- Steadies a cabinet door while it is open, and stops it at 110 degrees. Origin: the hinge axis with the door shut; x toward the free edge, y into the cabinet.
- It links two shoulder screws, each with a shoulder 8 mm across and 3.8 mm long: one on the door at (200, 46), one on the frame at (330, 57).
- On the frame's screw a wave washer shares the shoulder's length. Squeezed to 0.8 mm, it drags with about 50 N.
- The door must shut fully on its foam seal without the stay holding it off.
- Load: someone pushes the fully open door onward with 100 N at its free edge, 896 mm from the axis.
- With the door shut, a door switch on its bracket begins at x = 726.
- Dusty foundry air up to 40 °C.
- Three a cabinet, so 180 a year.

The two screws are 130.5 mm apart with the door shut and 440.6 mm at 110 degrees. A strap that turns on the door's screw and slides on the frame's can follow that, and the end of its slot makes the stop.

The slot is 8.3 mm wide, and its far end meets the shoulder at 440.6 mm. The near end leaves about 8 mm beyond the shut position, so only the foam stops the door there.

The strap is 3 mm thick. That leaves 0.8 mm of the 3.8 mm shoulder for the wave washer, which sets the drag.

At full opening the strap pulls 149 mm from the hinge axis, so the push becomes 100 × 896 / 149 = 600 N. Beside the slot a strap 22 mm wide has 2 × 6.85 × 3 = 41 mm², hence 15 MPa. Shut, it ends at x = 658, short of the switch.

It is a flat piece, laser cut from S235 and zinc plated.

The part in CadQuery (millimetres):

```python
"""Door stay. Origin: the middle of the hole for the door's screw, on the strap's lower face; x along the strap toward the slot."""

import math

import cadquery as cq

SHEET = 2
FACE_Y = -25
HINGE_Y = -19
PIN_D = 8
PIN_BORE = 8.2
DOOR_SWING = 110
TAB_EYE = 50
FRAME_TAB_Y = -12
STAY_ON_DOOR = (-200, FACE_Y + SHEET + TAB_EYE - HINGE_Y)  # from the hinge axis; here x runs away from the free edge
STAY_ON_FRAME = (-330, FRAME_TAB_Y + TAB_EYE - HINGE_Y)
STAY_W = 22
STAY_T = 3


def slotted_stay(on_door, on_frame, swing):
    """A friction stay. The slot's far end stops the door."""
    x, y = on_door
    turn = math.radians(swing)
    swung = (x * math.cos(turn) - y * math.sin(turn), x * math.sin(turn) + y * math.cos(turn))
    near = math.dist(on_frame, on_door) - 8
    far = math.dist(on_frame, swung) - 0.15
    return (
        cq.Workplane("XY")
        .moveTo((far + 8) / 2, 0)
        .slot2D(far + 8 + STAY_W, STAY_W)
        .moveTo((near + far) / 2, 0)
        .slot2D(far - near + PIN_D + 0.3, PIN_D + 0.3)
        .moveTo(0, 0)
        .circle(PIN_BORE / 2)
        .extrude(STAY_T)
    )


result = slotted_stay(STAY_ON_DOOR, STAY_ON_FRAME, DOOR_SWING)
```
